Behind a small press we need one structure that steadies its bridge fore and aft against about 20 N, carries the electronics, and keeps mains wiring off the drawer.

Datum: press axis, z 0 on the base, y rearward.

- Base: M4 threads at (±84, 72).
- Bridge: 12 mm thick, top at z 170, on two steel columns at (±81, 0), at least 12 mm across; M4 threads at (±52, 16). A 42.3 mm square motor stands on the axis; a switch and its flag reach y 39 near x −12.
- Drawer: an earthed tray 144 wide, z 31 to 43, runs through to y 134. Its rails and the steel stop on its rear end run through too, down to z 5; the stop reaches y 151.5. Its shield, up to z 87, stops at y 78.5.
- Rear side: supply, M3 screws at x −48 ±27.5, z 79; relay, M4 at x 48 ±23.8, z 79; circuit board, M3 at x −22 ±58, z 135 ±23.
- A key must reach 7 mm screw heads at (±50, 30) from above.

Mains leads pass on the right, signals on the left, in 20 mm grommets. Side panels: x ±95. 800 yearly.

One folded sheet can do the second job, much of the third and a little of the first: 1.5 mm galvanised steel, laser cut and bent, which needs no paint inside the housing.

The wall stands at y 84, 5.5 mm behind the drawer's shield, and is 186 mm wide. Feet turn forward onto the base, and a flange 126 mm wide turns forward over the bridge. Wall and columns then stand 84 mm apart, but the columns carry nearly all of the fore-and-aft load. Clamped at the base, the two give at most 20 × 158³ / (3 × 200,000 × 2 × 1,018) = 0.065 mm at 20 N; the wall, on two legs of 18 × 1.5 mm, would give over 1 mm by itself. So the bridge relies on its columns, and the sheet is only a light tie. The stiffness of the whole is to be tested.

An opening 150 mm wide lets the tray through. The sheet from it is bent back as a roof 144 mm wide, 3.25 mm above the tray. Behind the wall, it keeps a loose mains lead off the tray's top, all but the last 6 mm and the stop on its end. There, and in front of the wall, the tray's earth is the guard. So the sheet alone doesn't keep all mains wiring off the drawer: each mains lead must also be tied to its neighbour close to its terminals, with heatproof ties near the press, so that one that comes off can't drop there.

The top flange is cut out 56 mm wide for the motor and switch, with 10 mm holes over the two screw heads. Relay, board and a cable clip get holes for clinch nuts and standoffs; the supply gets plain 3.4 mm holes. The mains grommet is in the wall on the right, the signal one in the flange on the left.

CAD program (CadQuery, mm):

```python
"""Bulkhead. Here y 0 lies 48 mm behind the press axis, and z 0 lies 13 mm below the top of the base."""

import cadquery as cq

FLOOR = 8
DOOR_Y = -121
THIN = 1
SHEET = 1.5
BASE_T = 4
DECK = FLOOR + THIN + BASE_T
STROKE, PRESS_Y = 150, -48
TRAY_W = 144
BAFFLE_Y = DOOR_Y + STROKE
CLIP_REACH = 10
FLOAT = 8
BUSH_L = 30
PLATEN = (112, 76, 16)
PLATEN_Z = 103
SPACER_L = 8
SPACERS = (100, 60)
HOOD_Z = PLATEN_Z + PLATEN[2] + SPACER_L
PRESSURE_T = 5
PRESSURE_Z = HOOD_Z + THIN
PRESSURE_TOP = PRESSURE_Z + PRESSURE_T
CROSSHEAD_Z = PRESSURE_TOP + FLOAT
BRIDGE = (180, 48, 12)
BRIDGE_Z = CROSSHEAD_Z + BUSH_L
BRIDGE_TOP = BRIDGE_Z + BRIDGE[2]
BULKHEAD_Y, BULKHEAD_W, BRACE_W, TUNNEL, ROOF_Y, ROOF_Z = BAFFLE_Y + 7, 186, 126, (150, 64), 80, 60
BULKHEAD_FEET, BULKHEAD_TOPS = [(s * 84, BULKHEAD_Y - 12) for s in (-1, 1)], [(s * 52, PRESS_Y + 16) for s in (-1, 1)]
SUPPLY_AT, SUPPLY_HOLES, RELAY_AT, RELAY_HOLES = (-48, 92), 55, (48, 92), 47.6
GROMMET_D, GROMMET_AT, SIGNAL_GROMMET_AT = 20, (68, 142), (-40, 16)  # mains on the right, signals on the left
BULKHEAD_CLIP = (GROMMET_AT[0] - CLIP_REACH, 166)
BOARD_AT = (-22, 148)
BOARD_HOLES = (116, 46)
CLEAR = {3: 3.4, 4: 4.5, 5: 5.5, 6: 6.6}
CLINCH_HOLE = {3: 4.2, 4: 5.4}


def across(y):
    """The upright plane at y: a sketch on it is in x and z, and its normal points to the front."""
    return cq.Workplane("XZ", origin=(0, y, 0))


def grid(pitches, at=(0, 0)):
    return [(at[0] + i * pitches[0] / 2, at[1] + j * pitches[1] / 2) for i in (-1, 1) for j in (-1, 1)]


def pair(pitch, at=(0, 0)):
    return [(at[0] + i * pitch / 2, at[1]) for i in (-1, 1)]


def folded(points, thickness, length):
    """Sheet along a centre line, bent to an inside radius of one thickness."""
    start, corner, end = [cq.Vector(*p) for p in points]
    u, v = (start - corner).normalized(), (end - corner).normalized()
    m, n = (start - corner).Length, (end - corner).Length
    half, bend = thickness / 2, 1.5 * thickness

    def at(i, j):
        """The point i along the first leg and j along the second, from the corner."""
        p = corner + u * i + v * j
        return (p.x, p.y)

    return (
        cq.Workplane("YZ")
        .moveTo(*at(m, -half))
        .lineTo(*at(bend, -half))
        .tangentArcPoint(at(-half, bend), relative=False)
        .lineTo(*at(-half, n))
        .lineTo(*at(half, n))
        .lineTo(*at(half, bend))
        .tangentArcPoint(at(bend, half), relative=False)
        .lineTo(*at(m, half))
        .close()
        .extrude(length / 2, both=True)
    )


y, low, high = BULKHEAD_Y + SHEET / 2, DECK + SHEET / 2, BRIDGE_TOP + SHEET / 2

# the tray's tail runs through
tunnel = across(y + SHEET).rect(TUNNEL[0], 2 * TUNNEL[1]).extrude(40).edges("|Y").fillet(1.5)
# roof between the tunnel and the mains
roof = folded([(y, ROOF_Z + 10), (y, ROOF_Z), (ROOF_Y, ROOF_Z)], SHEET, TRAY_W)
brace = folded([(y, high - 10), (y, high), (BULKHEAD_TOPS[0][1] - 7, high)], SHEET, BRACE_W)
bulkhead = (
    folded([(BULKHEAD_FEET[0][1] - 7, low), (y, low), (y, high - 3)], SHEET, BULKHEAD_W)
    .cut(tunnel)
    .union(roof)
    .union(brace)
)

# room for the stepper and the home switch
bulkhead = bulkhead.cut(
    cq.Workplane("XY", origin=(0, PRESS_Y, high)).rect(56, 88).extrude(SHEET, both=True).edges("|Z").fillet(4)
)
key_holes = pair(SPACERS[0], (0, PRESS_Y + SPACERS[1] / 2))  # a key reaches the two screw heads below through these
for d, places in {CLEAR[4]: BULKHEAD_TOPS, 10: key_holes, GROMMET_D: [SIGNAL_GROMMET_AT]}.items():
    bulkhead = bulkhead.cut(
        cq.Workplane("XY", origin=(0, 0, high)).pushPoints(places).circle(d / 2).extrude(SHEET, both=True)
    )

bulkhead = bulkhead.cut(
    cq.Workplane("XY", origin=(0, 0, low)).pushPoints(BULKHEAD_FEET).circle(CLEAR[4] / 2).extrude(SHEET, both=True)
)

holes = {
    CLEAR[3]: pair(SUPPLY_HOLES, SUPPLY_AT),
    CLINCH_HOLE[4]: [*pair(RELAY_HOLES, RELAY_AT), BULKHEAD_CLIP],
    CLINCH_HOLE[3]: grid(BOARD_HOLES, BOARD_AT),
    GROMMET_D: [GROMMET_AT],
}
for d, places in holes.items():
    bulkhead = bulkhead.cut(across(y).pushPoints(places).circle(d / 2).extrude(SHEET, both=True))

result = bulkhead
```
